On a running robot, the torso turns on the pelvis through this one piece. Datum: the waist axis, x forward, y left; the pelvis's two towers end at z = 3 mm.

Requirements
- Towers: four M6 threads at x ±47, y ±22.
- Waist drive, above: its output face looks down at z = 31.5, with six M6 threads on a 56 circle, a spigot of 19.92 and a 5 mm dowel at y = -24. What enters its seal is 76 across, and must clamp the inner ring of its bearing, 70 in bore. Those screws are driven from below, through a 68 mm hatch.
- Torque 220 N m either way.
- End stop: the torso has a lug in front, radius 46 to 54, 35° wide, reaching down to z = 17. It must be met at ±144°.
- A cable bundle of 8.8 passes along the axis.
- Two hip drives at y ±87.5 reach up to z = 2.8; shield them from above.
- The torso's underside turns at z = 25. From it the heads of eight M4 screws, on a 99 circle, reach down to z = 21.
- 200 a year.

All the torque between torso and legs passes here, so I mill the lid from 7075 plate, on both sides.

The middle is 7 mm thick and spans the towers. Four M6 screws at 51.9 mm from the axis share 220 N m, which is 1.06 kN each. The wings over the hip drives only shield, so they are 3 mm.

A boss 76 mm across rises to the drive's output face. Its screws sit in deep counterbores with 5.5 mm under the heads, open downward for the driver. Between them the boss is hollowed to 40 mm, and the cables go on through the 20 mm pilot bore.

The stop is a lug at the back of the boss, 37° wide and 54 mm in radius, so that it meets the torso's lug at 144° either way. It rises to z = 20.5, 0.5 mm below the torso's screw heads, and overlaps by 3.5 mm: 220 N m at 50 mm is 4.4 kN on 28 mm², or 157 MPa. Wide coves lead it into the boss.

The model, in build123d:

```python
"""Pelvis lid."""

import math
from types import SimpleNamespace as Sizes
from build123d import *

HIP_OUT = 87.5
WAIST_STOP = Sizes(at=144, half=17.5, inner=46, outer=54, proud=8, moving_top=20.5, cove=8.5)
LEAD = 0.4  # lead-in chamfer
CLOSE = 0.02  # by which a bearing's seat is tight, and a journal or dowel slides
CLEAR = {2.5: 2.9, 3: 3.4, 4: 4.5, 5: 5.5, 6: 6.6}
COUNTERBORE = {2.5: 5.2, 3: 6.2, 4: 8, 5: 10, 6: 11.5}
LIP = 1.5  # from the mounting face to the output face
XT60 = Sizes(wide=15.6, high=8.2, deep=18.3, pins=(7.2, 16.4), axis=4.1, plug=14, tie=14, window=17.5, cable=3.2)  # socket with two pins of 30 A
LARGE = Sizes(
    name="Large", od=107, length=74,
    pilot=88, mount_circle=99, mount_screw=4, mount_count=8, mount_length=30, mount_head="ISO4762", flange=5, mount_dowel=(5, 20), dowel_angle=45,
    boss=76, boss_long=11.5, seal=82, spigot=20, out_circle=56, out_screw=6, out_length=16, grip=5.5, dowel=5, dowel_at=24, crank_dowel=(8, 20), crank_dowels=(54, 9),
    bearing=(70, 90, 10), close_screw=3, close_length=20, close_sunk=3.5,
    carrier_back=12.8, ring_flange=(14, 16.5), ring_back=23.8, room=93, plate=(24.1, 27.1), plate_d=69, plate_hole=38,
    centres=27, post_at=27, legs=(21, 33), plate_screw=(4, 10), pin=(10, 24), needles=(14, 10), washer=(16, 0.5),
    ring_module=1, ring_teeth=84, pinion_teeth=30, pinion_shift=0, sun_module=0.6, wheels=(31.95, 40.05), sun=(32, 40.5, 54), spline=23.6,
    web=(42.1, 44), hub=32, ball=(20, 27, 4), ball_name="6704", balls_at=(43.5, 49.5), snap=(19.2, 22.7, 1.2), disc=(55, 57), disc_holes=(44, 8, 12), shank=16.5,
    stator=94, gap=76, rotor_bore=68, stack=(33, 60), end_turn=3, phase_at=41.5, phase_wire=2,
    board_at=64.5, board_d=103.6, board_circle=98.4, socket=XT60, mouth=38, roof=72, cap_circle=101.5, cap_screw=3, cap_length=10, cap_grip=4,
    band=(30, 54, 98), pad=(-29, 16, 44), sleeve=(13.5, 12.5), journal=15.5, eye=18,
)
PELVIS = Sizes(r=58, wall=3.5, seat=-72, rim=-20, top=3, tower=32, columns=(47, 22), column_r=7, edge=4, hatch=68, tie=-35, bead=(2, 4))
LID = Sizes(thick=7, wing=3, wing_r=46, room=40)
WAIST_FACE = 30
PLANES = {"X": Plane.YZ, "Y": Plane.XZ, "Z": Plane.XY}
Y = Vector(0, 1, 0)
Z = Vector(0, 0, 1)
FAR = 500  # through all


def polar(radius, angle):
    return radius * math.cos(math.radians(angle)), radius * math.sin(math.radians(angle))


def bolt_circle(diameter, count, start=None):
    """Evenly spaced points, which straddle the x axis unless a start angle is given."""
    return [polar(diameter / 2, (180 / count if start is None else start) + k * 360 / count) for k in range(count)]


def corners(x, y):
    return [(x, y), (-x, y), (-x, -y), (x, -y)]


def facing(point, z_dir, x_dir=None):
    return Plane(origin=point, z_dir=z_dir, x_dir=x_dir).location


def disc(radius, at=(0, 0)):
    with BuildSketch() as sketch:
        with Locations(at):
            Circle(radius)
    return sketch.sketch


def box(x0, x1, y0, y1, radius=0):
    with BuildSketch() as sketch:
        with Locations(((x0 + x1) / 2, (y0 + y1) / 2)):
            RectangleRounded(abs(x1 - x0), abs(y1 - y0), radius) if radius else Rectangle(abs(x1 - x0), abs(y1 - y0))
    return sketch.sketch


def upward(sketch):
    return Sketch([face if face.normal_at().Z > 0 else -face for face in sketch.faces()])


def polygon(points, radius=0):
    """A polygon whose corners are rounded by their third number, or all by one radius."""
    with BuildSketch() as sketch:
        Polygon(*[p[:2] for p in points], align=None)
        for p in points:
            if r := p[2] if len(p) > 2 else radius:
                fillet(sketch.vertices().sort_by_distance((*p[:2], 0))[0], r)
    return upward(sketch.sketch)


def belt(circles, inset=0):
    """The outline of arcs and tangents that a belt takes round the circles."""
    circles = [(Vector(x, y), r - inset) for x, y, r in circles]
    normals = []
    for (a, ra), (b, rb) in zip(circles, circles[1:] + circles[:1]):
        normals.append(math.degrees(math.atan2((b - a).Y, (b - a).X) - math.acos((ra - rb) / (b - a).length)))
    with BuildSketch() as sketch:
        with BuildLine():
            for k, (centre, r) in enumerate(circles):
                after, r_after = circles[(k + 1) % len(circles)]
                turn = (normals[k] - normals[k - 1]) % math.copysign(360, r)
                ThreePointArc(*[centre + Vector(polar(r, normals[k - 1] + turn * t)) for t in (0, 0.5, 1)])
                Line(centre + Vector(polar(r, normals[k])), after + Vector(polar(r_after, normals[k])))
        make_face()
    return upward(sketch.sketch)


def wedge(radius, middle, half):
    return disc(radius) & polygon([(0, 0), polar(2 * radius, middle - half), polar(2 * radius, middle + half)])


def milled(sketch, radius):
    """What a cutter of that radius reaches inside the sketch; with a negative radius, what it leaves from outside."""
    return upward(Sketch([Face(face.outer_wire().offset_2d(-radius).offset_2d(radius)) for face in upward(sketch).faces()]))


def pad(sketch, axis, a, b, mode=Mode.ADD, draft=0):
    """Extrudes a sketch along an axis from a to b; with draft it narrows toward b."""
    plane = PLANES[axis]
    way = sum(plane.z_dir)
    return extrude(plane.offset(way * a) * sketch, way * (b - a), dir=plane.z_dir, taper=draft, mode=mode)


def pocket(sketch, axis, a=-FAR, b=FAR):
    pad(sketch, axis, a, b, Mode.SUBTRACT)


def chamfered(profile):
    """A profile of (diameter, z), in which a third number chamfers that corner."""
    points = [Vector(p[0] / 2, p[1]) for p in profile]
    outline = []
    for k, p in enumerate(points):
        ends = (points[k - 1], points[(k + 1) % len(points)])
        outline += [p + (q - p).normalized() * profile[k][2] for q in ends] if len(profile[k]) > 2 else [p]
    return [(round(2 * p.X, 6), round(p.Y, 6)) for p in outline]


def turned(profile, at=Location(), mode=Mode.ADD):
    """Revolves a profile about z."""
    return revolve(at * (Plane.XZ * polygon([(d / 2, z) for d, z in chamfered(profile)])), Axis.Z.located(at), mode=mode)


def holes(places, steps):
    """Stepped holes: each step is (diameter, depth), along the z of each place."""
    profile, z = [(0, 0)], 0
    for d, depth in steps:
        profile += [(d, z), (d, depth)]
        z = depth
    with BuildPart() as drill:
        turned([*profile, (0, z)])
    add([place * drill.part for place in places], mode=Mode.SUBTRACT)


def pattern(points, z=0, way=1, frame=Location()):
    """Places on a face square to z, looking along +z or -z."""
    return [frame * Pos(*p, z) * Rot(0 if way > 0 else 180, 0, 0) for p in points]


WAIST_OUTPUT = facing((0, 0, WAIST_FACE), Z, Y)


def output_boss(u, seat, length):
    """The round boss that goes through a unit's seal and clamps its bearing's inner ring."""
    turned([(0, LIP), (u.boss, LIP, LEAD), (u.boss, LIP - length), (0, LIP - length)], seat)


def moving_lug(u, stop, radius, middle):
    """An output boss's outline with the lug that meets a stop."""
    return milled(disc(u.boss / 2) + wedge(radius, middle, 180 - stop.at - stop.half), -stop.cove)


def crank_dowels(u):
    """They carry a crank's torque and its rod's force without the help of friction."""
    return bolt_circle(u.crank_dowels[0], 3)


def output_holes(u, seat, depth, bore=None, crank=False):
    """Pilot bore, dowel holes and counterbored bolt circle in such a boss."""
    end = LIP - (bore or depth)
    turned([(0, LIP), (u.spigot + 2 * LEAD, LIP), (u.spigot, LIP - LEAD), (u.spigot, end), (0, end)], seat, Mode.SUBTRACT)
    holes(pattern(bolt_circle(u.out_circle, 6), LIP, -1, seat), [(CLEAR[u.out_screw], u.grip), (COUNTERBORE[u.out_screw], depth)])
    if crank:
        holes(pattern(crank_dowels(u), LIP, -1, seat), [(u.crank_dowel[0] + CLOSE, depth)])
    else:
        holes(pattern([(-u.dowel_at, 0)], LIP, -1, seat), [(u.dowel, u.dowel + 1.5)])


p = PELVIS
top = p.top + LID.thick
wings = ((0, HIP_OUT, LID.wing_r), (8 - p.r, p.tower, 8), (8 - p.r, -p.tower, 8), (0, -HIP_OUT, LID.wing_r), (p.r - 8, -p.tower, 8), (p.r - 8, p.tower, 8))
with BuildPart() as lid:
    pad(belt(wings), "Z", p.top, top)
    for side in (1, -1):
        pocket(box(-FAR, FAR, side * (p.tower + 10), side * FAR), "Z", p.top + LID.wing, top)
    output_boss(LARGE, WAIST_OUTPUT, WAIST_FACE + LIP - top)
    pad(moving_lug(LARGE, WAIST_STOP, WAIST_STOP.outer, 180), "Z", top, WAIST_STOP.moving_top)
    output_holes(LARGE, WAIST_OUTPUT, WAIST_FACE)
    pocket(disc(LID.room / 2), "Z", p.top, WAIST_FACE - LARGE.grip)
    holes(pattern(corners(*p.columns), p.top), [(CLEAR[6], LID.thick)])

result = lid.part
```
